Needed: the running surface for a driven wheel on smooth warehouse floors, 400 a year.

- It sits on an iron rim 124 mm in diameter and 37 mm wide. The rim has two grooves, each 6 mm wide and 1.5 mm deep, 8 mm in from its edges.
- Outside diameter when new: 160 mm, running true to the wheel's bore.
- It carries 2.5 kN, with shocks of 5 kN, at up to 2.1 m/s.
- Turning on the spot drags it sideways with 1.25 kN; the drive pulls with up to 530 N.
- It must not creep or peel off the rim.

Side drag is what pulls a tyre off its rim, so the joint comes first. I pour polyurethane of 92 Shore A round the core, onto bare, grit-blasted iron with a bonding agent. The drag enters where the tread touches the floor, so I count only the bond above that patch, which is about 25 mm long under load: 25 x 37 = 925 square mm, and 1.25 kN shears it with about 1.4 MPa. A sound bond of polyurethane to blasted iron holds several times that. The material also fills both grooves, so two ribs hold the tread if the bond starts to fail at an edge.

The tread is 18 mm thick. Its sides lean in by 3 mm each, from 37 mm at the rim to 31 mm at the running face, so the loaded face lies inside the bonded width. The corners are rounded to 2.5 mm, which leaves about 27 mm of flat face.

A pressed-on band would need its own steel ring and a press fit. Pouring needs one simple mould. The running face is turned afterwards on the finished wheel, which makes it true to the bore.

The model, in build123d:

```python
"""Tread."""

from build123d import *

WHEEL_D = 160
WHEEL_W = 37
TREAD_TAPER, TREAD_EDGE_R = 3, 2.5
RIM_D = 124
RIM_GROOVE, RIM_GROOVE_EDGE = dict(groove=121, slot=6), 8  # two grooves key the tread against side scrub


def half_section(points):
    return Face(Wire.make_polygon([(d / 2, 0, z) for d, z in points]))


def turned(points):
    return Solid.revolve(half_section(points), 360, Axis.Z)


def groove(clip, open_d, z):
    """The room of a square groove, which starts at z."""
    return turned([(clip["groove"], z), (open_d, z), (open_d, z + clip["slot"]), (clip["groove"], z + clip["slot"])])


TREAD_FACE = (WHEEL_D / 2, TREAD_TAPER), (WHEEL_D / 2, WHEEL_W - TREAD_TAPER)
RIM_GROOVES = RIM_GROOVE_EDGE, WHEEL_W - RIM_GROOVE_EDGE - RIM_GROOVE["slot"]

with BuildPart() as tread:
    with BuildSketch(Plane.XZ) as section:
        Polygon((RIM_D / 2, 0), *TREAD_FACE, (RIM_D / 2, WHEEL_W), align=None)
        fillet(section.vertices().group_by(Axis.X)[-1], TREAD_EDGE_R)
    revolve(axis=Axis.Z)
    add([groove(RIM_GROOVE, RIM_D, z) for z in RIM_GROOVES])

result = tread.part
```
